A dividing head's spindle is locked by squeezing a slit ring inside the housing. This part brings the user's hand force to that ring from outside. Distances run outward along its axis from the ring's slit.
- Ring, far lug: M8 thread from −1 to −13 mm.
- Ring, near lug: 8.4 mm clear hole, ending at a spot face at +12 mm. A shim, 8 × 14 × 0.5 mm, lies on it.
- Housing: a 15 mm bore from the ring's room to the side face at +57 mm.
- Lever handle: an 8.03 mm press shank that meets the axis at +68 mm and leans outward by 15°.
- Hand force: 100 N, 40 mm from the axis.
- The handle must come to the same angle on every head when locked.
- 600 a year, among coolant and chips.

One turned piece of C45 does the whole job, from thread to lever boss. It is 92 mm long and blackened against rust.

The hand gives 100 × 0.04 = 4 Nm, which an M8 thread turns into about 4 / (0.2 × 0.008) = 2.5 kN. Over the thread's 36.6 mm² that is 68 MPa.

The 8 mm shank ends in a shoulder at 12.5 mm, which presses on the shim. Changing the shim by 0.1 mm turns the locked handle by 0.1 / 1.25 × 360 = 29°, so shims set its angle. Behind the shoulder the stem widens to 14.4 mm. It clears the housing's bore by 0.3 a side, so the ring alone guides the screw.

The 23 mm boss starts 0.5 mm outside the housing. Its outer part tapers at 15°, so the drill for the leaning handle enters square to the surface.

CAD program (CadQuery, mm):

```python
"""Lock screw."""

from math import radians, tan
import cadquery as cq

WIDTH = 114
SIDE = WIDTH / 2
BOSS_D, BOSS_WAIST, BOSS_END = 23, SIDE + 8, SIDE + 22
HANDLE_AT = SIDE + 11
HANDLE_LEAN = 15
HANDLE_FIT = 8
LOCK_DROP = 2
LOCK_BORE = 15
LOCK_THREAD = 8
LOCK_SHOULDER = 12
LUG_W = 26
LUG_SEAT, SHIM_T = LUG_W / 2 - 1, 0.5  # the shim is chosen so that the lever locks level


def turned(*corners):
    """Revolves a half section about z. A corner is (diameter, z), or (diameter, z, chamfer)."""
    points = [(d / 2, z) for d, z, *_ in corners]
    section = cq.Sketch().polygon(points + points[:1])
    for d, z, size in (corner for corner in corners if len(corner) == 3):
        section = section.vertices(cq.NearestToPointSelector((d / 2, z, 0))).chamfer(size).reset()
    return cq.Workplane("XZ").placeSketch(section).revolve(360, (0, 0, 0), (0, 1, 0))


shoulder, stem = LUG_SEAT + SHIM_T, LOCK_BORE - 0.6
boss_top = BOSS_D - 2 * (BOSS_END - BOSS_WAIST) * tan(radians(HANDLE_LEAN))
screw = turned(
    (0, -LUG_W / 2), (LOCK_THREAD, -LUG_W / 2, 0.5), (LOCK_THREAD, shoulder), (LOCK_SHOULDER, shoulder),
    (stem, shoulder + 3), (stem, SIDE + 0.5),
    (BOSS_D, SIDE + 0.5, 0.5), (BOSS_D, BOSS_WAIST), (boss_top, BOSS_END, 1), (0, BOSS_END),
)

handle_hole = (
    cq.Workplane("XY", origin=(0, 0, -1))
    .circle(HANDLE_FIT / 2)
    .extrude(BOSS_D)
    .rotate((0, 0, 0), (0, 1, 0), 90 - HANDLE_LEAN)
    .translate((0, 0, HANDLE_AT))
    .rotate((0, 0, 0), (0, 0, 1), -LOCK_DROP)
)

result = screw.cut(handle_hole)
```
